Under each motor of a drone lies a speed controller in an open-bottomed plastic box, and this part closes the box round the heat sink. The two rear motors hang upside down, box and all; up and down are meant here as on the front ones. Measured from the rotor axis with x outward, the box is 50 mm wide from x = -21 to 24 with 4.5 mm corners, narrows toward 20 mm at x = -33, has its own floor up to x = -23.3, and is set back to x = 22.7 over the middle 21 mm for the motor's plugs; the 40 x 38 mm heat sink is screwed on from below with M2.5 screws at (±16.5, ±15.5), its face 1.6 mm under the board, with a cross-shaped pad between them, 37 x 21.8 mm and 23.8 x 31 mm, of silicone 2 mm thick before the screws squeeze it. It carries only the screws' clamp, outdoors in dry weather, and 400 are needed a year.

The heat sink's own screws can hold this part, so it needs no fastening of its own: four 2.9 mm holes, and it is trapped between sink and box.

Thickness is the choice that matters. The board lies 1.6 mm above the sink. At 1.4 mm the cover stays 0.2 mm clear of it, so the screws press the board through the pad and not through the plastic.

The window follows the pad's cross with 0.5 mm all round. The sink overlaps it by 1 mm at the ends and 3 mm at the sides, which shuts the opening. But 0.5 mm is too little for a pad of this size. Silicone spreads when squeezed and hardly shrinks: the pad has 1026 mm² x 2 mm = 2051 mm³, and the window up to the board only 1095 mm² x 1.6 mm = 1751 mm³. The sink would stop up to 0.3 mm short of the cover, or the screws would bend the board. The pad's designer is therefore asked to cut it 2 mm smaller than the window all round, to 34 x 18.8 mm and 20.8 x 28 mm, before the parts are made. That is 1661 mm³, which fits, and squeezed to 1.6 mm it still covers 1038 mm². The cover's window suits that pad as it is, but until the pad is cut the sink can't come down on the cover. The cover starts at x = -23, 0.3 mm from the box's floor, and repeats the box's outline and the recess for the plugs. Its lower outer edge has a 0.6 mm chamfer.

It is a flat plate that could be cut from sheet, but sintered PA12 gives the chamfer and the outline in one step, without tooling.

The part in build123d (millimetres):

```python
"""Mount cover. Shuts the controller's room round the heat sink, whose pad lies in the window."""

from build123d import *

CORNERS = [(-1, -1), (1, -1), (-1, 1), (1, 1)]
M2_5_CLEAR = 2.9
MOUNT_TOP, MOUNT_BOTTOM, MOUNT_HALF, MOUNT_OUT, MOUNT_IN, MOUNT_NECK, MOUNT_R = 7, -8, 25, 24, -21, (-33, 10), 4.5
COVER_T, COVER_X = 1.4, -23
ESC_CORNER = (12.4, 11.4)
ESC_PAD = (38, 32)
BULLET_L = 7.5
PHASE_X = 15.2
BAY_W = 21
SINK_SCREWS = (33, 31)
ON_FLOOR = (Align.CENTER, Align.CENTER, Align.MIN)


def grid(size):
    """The four corners of a rectangle about the origin."""
    return [(sx * size[0] / 2, sy * size[1] / 2) for sx, sy in CORNERS]


def both_sides(half):
    """A whole outline from the points of its +x half."""
    return [*half, *((-x, y) for x, y in reversed(half))]


def outline(points, plane=Plane.XY, radius=0):
    """A polygon, drawn anticlockwise, with rounded corners."""
    turn = sum(a[0] * b[1] - a[1] * b[0] for a, b in zip(points, [*points[1:], points[0]]))
    with BuildSketch(plane, mode=Mode.PRIVATE) as sketch:
        Polygon(*(points if turn > 0 else points[::-1]), align=None)
        if radius:
            fillet(sketch.vertices(), radius)
    return sketch.sketch


def prism(points, low, high, mode=Mode.ADD, plane=Plane.XY, radius=0):
    extrude(outline(points, plane.offset(low), radius), high - low, mode=mode)


def rods(places, d, low, high, mode=Mode.ADD, plane=Plane.XY):
    with Locations(*(plane.location * Pos(x, y, low) for x, y in places)):
        Cylinder(d / 2, high - low, align=ON_FLOOR, mode=mode)


def bores(places, d, low, high, plane=Plane.XY):
    rods(places, d, low, high, Mode.SUBTRACT, plane)


def block(x, y, z, mode=Mode.ADD):
    """A box between the pairs of limits."""
    with Locations((x[0], y[0], z[0])):
        Box(x[1] - x[0], y[1] - y[0], z[1] - z[0], align=(Align.MIN,) * 3, mode=mode)


def about(size):
    return -size / 2, size / 2


def cross(length, width, grow=0):
    """A plan that is notched round the heat sink's four bosses."""
    x, y, u, v = length / 2 + grow, width / 2 + grow, ESC_CORNER[0] + grow, ESC_CORNER[1] + grow
    return both_sides([(u, -y), (u, -v), (x, -v), (x, v), (u, v), (u, y)])


def mount_box():
    """The outside of mount and cover, with a bay for the motor's plugs."""
    plan = [(MOUNT_NECK[0], -MOUNT_NECK[1]), (MOUNT_IN, -MOUNT_HALF), (MOUNT_OUT, -MOUNT_HALF), (MOUNT_OUT, MOUNT_HALF), (MOUNT_IN, MOUNT_HALF), MOUNT_NECK]
    with BuildPart(mode=Mode.PRIVATE) as part:
        prism(plan, MOUNT_BOTTOM, MOUNT_TOP, radius=MOUNT_R)
        chamfer([*part.edges().group_by(Axis.Z)[0], *part.edges().group_by(Axis.Z)[-1]], 0.6)
        block((PHASE_X + BULLET_L, MOUNT_OUT), about(BAY_W), (MOUNT_BOTTOM, MOUNT_TOP), Mode.SUBTRACT)
    return part.part


with BuildPart() as part:
    add(mount_box())
    block((COVER_X, MOUNT_OUT), about(2 * MOUNT_HALF), (MOUNT_BOTTOM, MOUNT_BOTTOM + COVER_T), Mode.INTERSECT)
    prism(cross(*ESC_PAD), MOUNT_BOTTOM, MOUNT_TOP, Mode.SUBTRACT, radius=1)
    bores(grid(SINK_SCREWS), M2_5_CLEAR, MOUNT_BOTTOM, MOUNT_TOP)

result = part.part
```
